- One of the upright walls that join the deck of a grapple's head to the sloping flange above it. It also carries a grease point.
- Datum: the lower front corner of its inner face.
- Deck: level, along the whole foot.
- Flange: its underside is 190.5 up at the front edge and 218.4 up at the rear edge, 183 away. Across the wall it also rises, by 0.09 for each millimetre outward. It has a large opening inside the walls, and one rounded corner of that, radius 50, crosses the top of this wall: it bares the inner edge from 15 to 102 along, and the whole thickness from 41 to 84.
- Front edge: welded to a pad 29.5 thick.
- Grease boss: 20 in diameter, welded through the wall 140 along and 113 up.
- Load: up to 165 kN of pull or push, upright, when the operator pries.
- Outdoors, painted, often struck by rubble.
- Needed: 150 a year.

A flat plate does this job, so it is laser-cut from S355, which welds to all its neighbours without preheating.

I take 15 thick. The weakest section runs through the hole for the grease boss: (183 − 20.5) × 15 = 2,440 mm², so 165 kN gives 68 MPa. That leaves a good margin for blows and for the welds at head and foot.

The top edge slopes to follow the flange, but it is cut square. As the flange also rises across the wall, the edge touches at the inner face and stands 1.3 open at the outer one. The weld fills that gap, which saves bevelling the edge.

The top edge can only be welded where the flange lies above it. With a radius of 50, the corner of the flange's opening lies up to 5 beyond the wall's outer face from 41 to 84 along, and leaves nothing there to weld to. I therefore ask the flange's designer for a radius of 120 at the two rear corners of the opening. The flange then covers the wall's full thickness there and reaches 5 past the inner face. The wall needs no change for this: its top edge already follows the flange over the whole length.

The hole is 20.5, so the boss drops in with 0.25 all round and is then welded.

The model, in build123d:

```python
"""Left rear wall, laid flat: x runs back along its foot, y up it and z inward. The outer face is at z = 0, so the brief's datum is at (0, 0, WALL_T)."""

from math import cos, dist, radians, tan
from build123d import *

BASE_Z = 1040
BASE_T = 25
DECK_Z = BASE_Z + BASE_T
GREASE_HOLE = 20.5
WALL_GREASE = (140, 113)
WALL_T = 15
PAD_T = 29.5
PAD_X = 230
PAD_TO = 110
REAR_END = (108, 268)
ADAPTER_Z, ADAPTER_TILT, ADAPTER_T, FLANGE_T = 1292, 10, 30, 25


def facing_up(face):
    return face if face.normal_at().Z > 0 else -face


def rounded(*corners):
    """A polygon through corners (x, y), or (x, y, r) where one is rounded."""
    with BuildSketch() as sketch:
        with BuildLine():
            Polyline(*[c[:2] for c in corners], close=True)
        make_face()
        for x, y, r in [c for c in corners if len(c) == 3]:
            fillet(sketch.vertices().sort_by_distance((x, y, 0))[0], r)
    return facing_up(sketch.face())


def ceiling(y):
    """Height of the head flange's underside above the deck."""
    return ADAPTER_Z - (ADAPTER_T + FLANGE_T) / cos(radians(ADAPTER_TILT)) + y * tan(radians(ADAPTER_TILT)) - DECK_Z


REAR_START = (PAD_X - PAD_T, PAD_TO)  # inner face seen from above, from the pad here to the rear edge at REAR_END
REAR_LENGTH = dist(REAR_START, REAR_END)


def rear_wall(*grease):
    with BuildPart() as wall:
        with BuildSketch():
            add(rounded((0, 0), (REAR_LENGTH, 0), (REAR_LENGTH, ceiling(REAR_END[1])), (0, ceiling(REAR_START[1]))))
            for place in grease:
                with Locations(place):
                    Circle(GREASE_HOLE / 2, mode=Mode.SUBTRACT)
        extrude(amount=WALL_T)
    return wall.part


result = rear_wall(WALL_GREASE)
```
